Upper shell of a robot vacuum's swinging brush arm. Datum: pivot axis, x toward the brush at 56 mm, z from the arm's lowest face, 4 mm below this shell's rim.

- Pivot: knurled roller clutch, 8 mm across, z 8.6 to 16.6.
- 2 mm gear pins at x 15.2, 28, 40.8, tops z 14. Bush 4 x 3 mm at the brush axis, from z 10.5.
- Magnet 4 x 3 mm at (52.5, -12.6), from z 10.1.
- Lower shell at z 4; 2 mm screws at (6, 12.3), (8, -10.6), (30, -12), (68.6, 0).
- Return spring: 17.4 mm outside, underside z 14, outward leg at 196°.
- Stops: faces 112° at radii 12.1 to 13.5 and 202° at radii 12.1 to 15.2, both down to z 16.2, 67° travel, 145 N blows.
- Push-push latch: 0.7 mm finger, foot z 16.2, held at radius 16.6, 319°.
- Thrust washer, z 19.1. Blade passes under z 16.5, lifting 0.5.
- Trim ring 21 x 1, with a 1 mm peg, 0.5 mm long, under it at (56, 9.9); disc 18.5 x 0.5; bumper web, x 0 to 61, below z 6.4.
- 1,000,000 yearly.

Nearly everything on this arm locates from one shell, so one injection moulding holds the pivot, pins and bush in line. PC-ABS takes knocks and gives a good visible face. Walls are 1.3 mm under a 1.2 mm skin.

The blade's top is at z 15, which leaves 1 mm above it even when lifted. The root rises to z 15.8 and holds a well for the spring, its floor at z 13.6. The clutch sits in a 10.8 mm hub through that floor. Six crush ribs grip its knurl with 0.09 mm interference, since a drafted bore alone would hold only at one end. The hub's roots are rounded 0.6 mm.

The stop lug spans 23°, the 90° between the stops less 67° of travel. That makes it 5.5 mm thick, but its slot leaves only 1.7 mm behind the 112° stop and 2.1 mm behind the other, tied together by 1.9 mm outside the slot's end. The thinner side spans 1.5 mm from the pivot collar to that tie. A blow bends it with 145 N x 1.5 mm / 8 = 27 N mm; on its 1.2 mm³, with the slot's flare taken off, that is about 23 MPa, under half of PC-ABS's yield of some 55 MPa. The lug's slot takes the spring's leg, with a flared mouth that picks the leg up as the shell slides on. The heart cam stands on the root's top, up to z 18.

The model, in build123d:

```python
"""Arm cover."""

import functools
import math
from build123d import *

ARM_ANGLE = 237
SWING = 60
DRAFT = 0.6
INSIDE_R = 0.6  # half a wall, in the shells' inside corners
MODULE = 0.5
ARM_MODULE = 0.8
END_PLAY = 0.3
ARM_TEETH, IDLER_TEETH, IDLERS = 22, 16, 3
IDLER_HUB_Z = (7.8, 11.5)
PIN_PRESS_D = 1.98
IDLER_PIN = (6, 8)


def polar(r, angle, about=(0, 0)):
    return (about[0] + r * math.cos(math.radians(angle)), about[1] + r * math.sin(math.radians(angle)))


def bearing(a, b):
    return math.degrees(math.atan2(b[1] - a[1], b[0] - a[0]))


def centres(teeth_a, teeth_b, module=MODULE):
    return module * (teeth_a + teeth_b) / 2


def corner(a, ra, b, rb):
    """The point ra from a and rb from b, on the right of the line from a to b."""
    span = math.dist(a, b)
    return polar(ra, bearing(a, b) - math.degrees(math.acos((ra * ra + span * span - rb * rb) / (2 * ra * span))), a)


PIVOT = (0, 0)
END_SPAN = centres(ARM_TEETH, IDLER_TEETH, ARM_MODULE)
IDLER_X = [END_SPAN + k * centres(IDLER_TEETH, IDLER_TEETH, ARM_MODULE) for k in range(IDLERS)]
REACH = IDLER_X[-1] + END_SPAN  # 56 from the pivot to the brush
TIP = (REACH, 0)
SCREW_D = 2
SCREW_L = 7
PILOT_D = 1.7
SHAFT_D = 4
SMALL_BUSH = (2, 4, 3)
BUSH_PRESS = 0.04
TIP_BUSH_Z = 10.5
CLUTCH, CLUTCH_Z = (SHAFT_D, 8, 8), 8.6  # HFL0408 roller clutch; its two plain bearings are the arm's pivot
CLUTCH_PRESS, CLUTCH_RIBS, RIB_D = 0.09, 6, 2  # its knurl bites into straight crush ribs in a drafted seat
HUB_D = 10.8
HUB_Z = 17.2
RING_R = (10.6, 11.8)
RING_Z = 19.1
RING_LUGS, ROUND_LUG, LUG_R, LUG_Z = (-60, -99), -124, 13, 18.4
STOP_LUG = (56, 79)
STOP_R = (12.1, 15.2)
STOP_Z = (16.2, 19)
WIRE_D = 0.8
COIL_R = 8.3
LEG_BEND_R = 1.2
LEG_L = (3.2, 3.5)
SPRING_ANGLE = 73
WELL_Z = (12.5, 13.6)
LATCH_POST = polar(21, 97)
LATCH_WIRE_D = 0.7
LATCH_L = 13.2
HEART_R, HEART_Z, NOTCH, LANE, HORN = 16.6, 18, 1.5, 0.95, 0.4  # a square V between two horns, and a tooth that stands a lane off it
HEART_NOSE, HEART_FLANK = (12.7, -34), (16.2, -18)  # radius, angle from the tooth
LATCHED_FINGER = corner(LATCH_POST, LATCH_L, PIVOT, HEART_R)
ARM_WALL, ARM_SKIN = 1.3, 1.2
ARM_Z, SHOULDER_Z, BLADE_Z, PLATEAU_Z = 4, 12.5, 15, 15.8
TIP_R, BLADE_SIDE_R, BLADE_SIDE_FROM, BLADE_CHAMFER, BLADE_BLEND = 17.3, 110, 82, 3.7, 2
ROOT_R, ROOT_SIDE_R, ROOT_SIDE_FROM, ROOT_CORNER_R, ROOT_CHAMFER = 15.4, 55, 115, 9, 1.5
PLATEAU_AT, PLATEAU_R = (5.5, -1.2), 24.2
BLADE_SIDE_AT = polar(TIP_R - BLADE_SIDE_R, BLADE_SIDE_FROM, TIP)
ROOT_SIDE_AT = polar(ROOT_R - ROOT_SIDE_R, ROOT_SIDE_FROM)
ROOT_CORNER_AT = corner(ROOT_SIDE_AT, ROOT_SIDE_R - ROOT_CORNER_R, PLATEAU_AT, PLATEAU_R - ROOT_CORNER_R)
TAB_X, TAB_Z = (32.6, 38), 14.6
TRIM_D, DISC_D, TRIM_T, DISC_T = 21, 18.5, 1, 0.5
RING_PEG_AT = (0, 9.9)
RING_PEG_HOLE_D = 2
GATE_POCKET = (14, 0.4, 1.4)  # degrees, deep, high: in the cover's wall, for the stub of the floor's gate
BUMPER_X = (0, 61)
BUMPER_SLOT_Z = 6.4
ARM_SCREWS, ARM_SCREW_Z, ARM_BOSS_Z, ARM_BOSS_D = [(6, 12.3), (8, -10.6), (30, -12), (68.6, 0)], 6.1, 7.3, 4.5
MAGNET_AT, MAGNET_D, MAGNET_Z = (52.5, -12.6), 4, (10.1, 13.1)  # about 15 mT at the Hall switch when tucked


def rod(d, z0, z1, at=PIVOT, mode=Mode.ADD):
    """A plain round between two heights."""
    with Locations((*at, (z0 + z1) / 2)):
        Cylinder(d / 2, abs(z1 - z0), mode=mode)


def boss(d, z0, z1, at=PIVOT, mode=Mode.ADD, draft=DRAFT):
    """A drafted round, d across at z0, that narrows toward z1."""
    radii = (d / 2, d / 2 - abs(z1 - z0) * math.tan(math.radians(draft)))
    with Locations((*at, (z0 + z1) / 2)):
        Cone(*(radii if z1 > z0 else radii[::-1]), abs(z1 - z0), mode=mode)


def seat(d, z0, z1, at=PIVOT, lead=0.3):
    """A hole with a lead-in at its mouth, z0."""
    rod(d, z0, z1, at, Mode.SUBTRACT)
    boss(d + 2 * lead, z0, z0 + math.copysign(lead, z1 - z0), at, Mode.SUBTRACT, 45)


def pilot(z0, z1, at):
    """The drafted pilot hole of a tapping screw, with its mouth at z0."""
    boss(PILOT_D + 0.06, z0, z1, at, Mode.SUBTRACT)
    boss(SCREW_D + 0.1, z0, z0 + math.copysign(0.3, z1 - z0), at, Mode.SUBTRACT, 45)


def bush_seat(size, z0, way, at=PIVOT):
    """The press seat of a bush, with its mouth at z0."""
    seat(size[1] - BUSH_PRESS, z0, z0 + way * size[2], at, 0.2)


def drawn(sketch, z0, z1, lean=DRAFT):
    """The sketch extruded from z0, narrowing toward z1."""
    floor = Plane(origin=(0, 0, z0), z_dir=(0, 0, math.copysign(1, z1 - z0)))
    solids = extrude(Pos(0, 0, z0) * sketch, abs(z1 - z0), dir=floor.z_dir, mode=Mode.PRIVATE).solids()
    return [solid.draft(solid.faces().filter_by(lambda f: abs(f.normal_at().Z) < 0.5), floor, lean) if lean else solid for solid in solids]


def pad(sketch, z0, z1, draft=DRAFT, mode=Mode.ADD):
    add(drawn(sketch, z0, z1, draft), mode=mode)


def polygon(points):
    with BuildSketch() as plan:
        with BuildLine():
            Polyline(*points, close=True)
        make_face()
    return plan.sketch


def strip(a, b, width, round_ends=False):
    with BuildSketch() as plan:
        with Locations(Location(((a[0] + b[0]) / 2, (a[1] + b[1]) / 2), bearing(a, b))):
            SlotCenterToCenter(math.dist(a, b), width) if round_ends else Rectangle(math.dist(a, b), width)
    return plan.sketch


def sector(r0, r1, a0, a1, about=PIVOT):
    with BuildSketch() as plan:
        with BuildLine():
            for r in (r0, r1):
                CenterArc(about, r, a0, a1 - a0)
            for a in (a0, a1):
                Line(polar(r0, a, about), polar(r1, a, about))
        make_face()
    return plan.sketch


def turned(profile, at=PIVOT, mode=Mode.ADD):
    """A profile of (radius, z) revolved about an upright axis."""
    with BuildSketch(Plane(origin=(*at, 0), x_dir=(1, 0, 0), z_dir=(0, -1, 0))) as section:
        add(polygon(profile))
    revolve(section.sketch, Axis((*at, 0), (0, 0, 1)), mode=mode)


def ring(r0, r1, z0, z1, at=PIVOT, mode=Mode.ADD):
    """A drafted ring that thins from z0 toward z1."""
    lean = abs(z1 - z0) * math.tan(math.radians(DRAFT))
    turned([(r0, z0), (r1, z0), (r1 - lean, z1), (r0 + lean, z1)], at, mode)


def edges_at(part, z):
    return part.edges().filter_by(lambda e: abs(e.bounding_box().min.Z - z) < 1e-3 and abs(e.bounding_box().max.Z - z) < 1e-3)


@functools.cache
def blade_plan(inset=0.0):
    side_end = 109
    with BuildSketch() as plan:
        with BuildLine():
            CenterArc(TIP, TIP_R, -90, 90 + BLADE_SIDE_FROM)
            CenterArc(BLADE_SIDE_AT, BLADE_SIDE_R, BLADE_SIDE_FROM, side_end - BLADE_SIDE_FROM)
            Polyline(polar(BLADE_SIDE_R, side_end, BLADE_SIDE_AT), (7, -12), (22, -TIP_R), (REACH, -TIP_R))
        make_face()
        if inset:
            offset(amount=-inset, kind=Kind.INTERSECTION)
    return plan.sketch


def root_side():
    """The three arcs of the root's outer side: centre, radius, from, to."""
    to_side, to_front = bearing(ROOT_SIDE_AT, ROOT_CORNER_AT), bearing(PLATEAU_AT, ROOT_CORNER_AT)
    front_end = -math.degrees(math.asin((ROOT_R + PLATEAU_AT[1]) / PLATEAU_R))
    return [(ROOT_SIDE_AT, ROOT_SIDE_R, to_side, ROOT_SIDE_FROM), (ROOT_CORNER_AT, ROOT_CORNER_R, to_front, to_side), (PLATEAU_AT, PLATEAU_R, front_end, to_front)]


@functools.cache
def root_plan(inset=0.0):
    with BuildSketch() as plan:
        with BuildLine():
            CenterArc(PIVOT, ROOT_R, ROOT_SIDE_FROM, 270 - ROOT_SIDE_FROM)
            for at, r, a0, a1 in root_side():
                CenterArc(at, r, a0, a1 - a0)
            Line((0, -ROOT_R), polar(PLATEAU_R, root_side()[2][2], PLATEAU_AT))
        make_face()
        if inset:
            offset(amount=-inset, kind=Kind.INTERSECTION)
    return plan.sketch


def root_room_plan(inset):
    with BuildSketch() as plan:
        add(root_plan(inset))
        fillet(plan.vertices().sort_by(Axis.X)[-1], 2)
    return plan.sketch


def crowned(plan, inset, shoulder_z, top_z, slope):
    """One half of the arm: a drafted wall under a chamfer."""
    with BuildPart() as half:
        pad(plan(inset), ARM_Z, shoulder_z)
        pad(half.faces().sort_by(Axis.Z)[-1].moved(Pos(0, 0, -shoulder_z)), shoulder_z, top_z, math.degrees(math.atan(slope)))
    return half.part


def bumper_span(margin=0.0):
    """The stretch of the outer wall that the bumper's web passes under."""
    x0, x1 = BUMPER_X[0] + margin, BUMPER_X[1] - margin
    return polygon([(x0, 11), (x1, 11), (x1, 25), (x0, 25)])


def moving_leg(along):
    """A point of the return spring's lower leg, which points outward."""
    return polar(COIL_R + LEG_BEND_R + along, SPRING_ANGLE, polar(LEG_BEND_R, SPRING_ANGLE - 90))


def in_arm(point):
    return polar(math.hypot(*point), bearing(PIVOT, point) - ARM_ANGLE)


def leg_slot_plan(lead=0.0):
    """The slot in the stop lug that takes the spring's leg, which bears on its outer flank."""
    play = 0.4
    ends = [in_arm(polar(play / 2, SPRING_ANGLE - 90, moving_leg(along))) for along in (0.4 - lead, LEG_L[0] + 0.5 + lead)]
    return strip(*ends, WIRE_D + play + 0.1 + 2 * lead)


def heart_plan():
    """Heart and tooth. The first push takes the finger up the flank and drops it on the tooth, from which it falls into the notch;
    the second drops it off the inner horn, and it leaves under the heart."""
    outer, inner, point = HEART_R + NOTCH + HORN, HEART_R - NOTCH - HORN, LANE * math.sqrt(2) - NOTCH
    with BuildSketch() as heart:
        with BuildLine():
            ThreePointArc(polar(*HEART_NOSE), polar(*HEART_FLANK), (outer, -1))
            Polyline((outer, -1), (outer, 0), (outer - HORN, 0), (HEART_R, -NOTCH), (inner + HORN, 0), (inner, 0), (inner - 0.4, -1.5), polar(*HEART_NOSE))
        make_face()
        add(polygon([(HEART_R + x, point + y) for x, y in ((0, 0), (1, 1), (1, 2.2), (-1, 2.2), (-1, 1))]))
        fillet(heart.vertices(), 0.15)
    tooth = bearing(PIVOT, LATCHED_FINGER) + math.degrees((NOTCH - LATCH_WIRE_D / math.sqrt(2)) / HEART_R)
    return Rot(0, 0, tooth + SWING - ARM_ANGLE) * heart.sketch


@functools.cache
def make_arm_cover():
    blade_slope, root_slope = BLADE_CHAMFER / (BLADE_Z - SHOULDER_Z), ROOT_CHAMFER / (PLATEAU_Z - SHOULDER_Z)
    ceiling, trim_ceiling = BLADE_Z - ARM_SKIN, BLADE_Z - TRIM_T - 1
    with BuildPart() as plateau:
        add(crowned(root_plan, 0, SHOULDER_Z, PLATEAU_Z, root_slope))
        fillet(edges_at(plateau, PLATEAU_Z), 0.3)
    with BuildPart() as blade:
        add(crowned(blade_plan, 0, SHOULDER_Z, BLADE_Z, blade_slope))
        fillet(edges_at(blade, BLADE_Z), BLADE_BLEND)
    with BuildPart() as blade_room:
        add(crowned(blade_plan, ARM_WALL, SHOULDER_Z - 0.6, ceiling, blade_slope))
        fillet(edges_at(blade_room, SHOULDER_Z - 0.6) + edges_at(blade_room, ceiling), INSIDE_R)
    with BuildPart() as root_room:
        add(crowned(root_room_plan, ARM_WALL, SHOULDER_Z - 0.3, PLATEAU_Z - ARM_SKIN, root_slope))
        fillet(edges_at(root_room, SHOULDER_Z - 0.3) + edges_at(root_room, PLATEAU_Z - ARM_SKIN), INSIDE_R)
    with BuildPart() as magnet_boss:
        boss(MAGNET_D + 2.2, ceiling, MAGNET_Z[0], MAGNET_AT)
        add(crowned(blade_plan, ARM_WALL / 2, SHOULDER_Z - 0.3, BLADE_Z, blade_slope), mode=Mode.INTERSECT)
    with BuildPart() as slot:
        pad(bumper_span(), ARM_Z, BUMPER_SLOT_Z, 0)
    with BuildPart() as clutch_seat:
        boss(CLUTCH[1] + 0.3, CLUTCH_Z, CLUTCH_Z + CLUTCH[2], draft=1)
        for k in range(CLUTCH_RIBS):
            rod(RIB_D, CLUTCH_Z + 1, HUB_Z, polar((CLUTCH[1] - CLUTCH_PRESS + RIB_D) / 2, 360 * k / CLUTCH_RIBS), Mode.SUBTRACT)
    with BuildPart() as cover:
        add(blade.part)
        add(plateau.part)
        pad(polygon([(TAB_X[0], -TIP_R + 0.2), (TAB_X[1], -TIP_R + 0.2), (TAB_X[1], -TIP_R + 3.4), (TAB_X[0], -TIP_R + 3.4)]), SHOULDER_Z - 0.5, TAB_Z, 3)
        fillet(edges_at(cover, TAB_Z).filter_by(GeomType.LINE).sort_by(Axis.Y)[0], 0.6)
        add(blade_room.part, mode=Mode.SUBTRACT)
        add(root_room.part, mode=Mode.SUBTRACT)
        add(slot.part, mode=Mode.SUBTRACT)
        arc, deep, high = GATE_POCKET
        pad(sector(ROOT_R - ARM_WALL - 1, ROOT_R - ARM_WALL + deep, 180 - arc / 2, 180 + arc / 2), ARM_Z, ARM_Z + high, mode=Mode.SUBTRACT)
        # recess of the trim ring and disc
        rod(TRIM_D + 2, ceiling, trim_ceiling, TIP)
        rod(TRIM_D + 0.1, BLADE_Z, BLADE_Z - DISC_T, TIP, Mode.SUBTRACT)
        turned([(DISC_D / 2, BLADE_Z), (TRIM_D / 2 + 0.05, BLADE_Z), (TRIM_D / 2 + 0.05, BLADE_Z - TRIM_T), (DISC_D / 2, BLADE_Z - TRIM_T)], TIP, Mode.SUBTRACT)
        boss(RING_PEG_HOLE_D, trim_ceiling, BLADE_Z - TRIM_T, (REACH + RING_PEG_AT[0], RING_PEG_AT[1]), Mode.SUBTRACT)
        # pivot collar with its lugs
        ring(*RING_R, PLATEAU_Z, RING_Z)
        for way in RING_LUGS:
            pad(strip(polar(RING_R[1] - 0.4, way - ARM_ANGLE), polar(LUG_R - 0.7, way - ARM_ANGLE), 1.4, True), PLATEAU_Z, LUG_Z)
        boss(2.6, PLATEAU_Z, LUG_Z - 0.8, polar(LUG_R - 0.7, ROUND_LUG - ARM_ANGLE))
        # stop lug, heart cam, the spring's well and slot, and the roller clutch's hub
        pad(sector(RING_R[1] - 0.4, STOP_R[1], STOP_LUG[0] - ARM_ANGLE, STOP_LUG[1] - ARM_ANGLE), WELL_Z[0], STOP_Z[1])
        pad(heart_plan(), PLATEAU_Z, HEART_Z)
        boss(2 * RING_R[1], PLATEAU_Z - ARM_SKIN, WELL_Z[0])
        boss(2 * RING_R[0], PLATEAU_Z, WELL_Z[1], mode=Mode.SUBTRACT)
        pad(leg_slot_plan(), RING_Z, WELL_Z[1], mode=Mode.SUBTRACT)
        pad(leg_slot_plan(0.6), RING_Z, RING_Z - 1.5, 25, Mode.SUBTRACT)
        boss(HUB_D, WELL_Z[1], HUB_Z)
        boss(HUB_D, WELL_Z[0], CLUTCH_Z)
        hub_roots = [edges_at(cover, z).filter_by(GeomType.CIRCLE).sort_by(SortBy.RADIUS)[0] for z in WELL_Z]
        fillet(hub_roots, INSIDE_R)
        add(clutch_seat.part, mode=Mode.SUBTRACT)
        boss(CLUTCH[1] + 0.5, CLUTCH_Z, CLUTCH_Z + 0.3, mode=Mode.SUBTRACT, draft=45)
        rod(CLUTCH[1] - 1, CLUTCH_Z, HUB_Z, mode=Mode.SUBTRACT)
        # bosses of the pins, the output bush, the magnet and the screws
        for x in IDLER_X:
            boss(4.4, ceiling + 0.9, IDLER_HUB_Z[1] + END_PLAY, (x, 0))
            seat(PIN_PRESS_D, IDLER_HUB_Z[1] + END_PLAY, sum(IDLER_PIN), (x, 0), 0.2)
        boss(SMALL_BUSH[1] + 2.4, trim_ceiling, TIP_BUSH_Z, TIP)
        bush_seat(SMALL_BUSH, TIP_BUSH_Z, 1, TIP)
        add(magnet_boss.part)
        seat(MAGNET_D + 0.15, *MAGNET_Z, MAGNET_AT, 0.15)
        for at in ARM_SCREWS:
            boss(ARM_BOSS_D, ceiling + (0.9 if at[0] < IDLER_X[0] else 0.1), ARM_BOSS_Z, at)
            pilot(ARM_BOSS_Z, ARM_SCREW_Z + SCREW_L + 0.7, at)
    return cover.part


result = make_arm_cover()
```
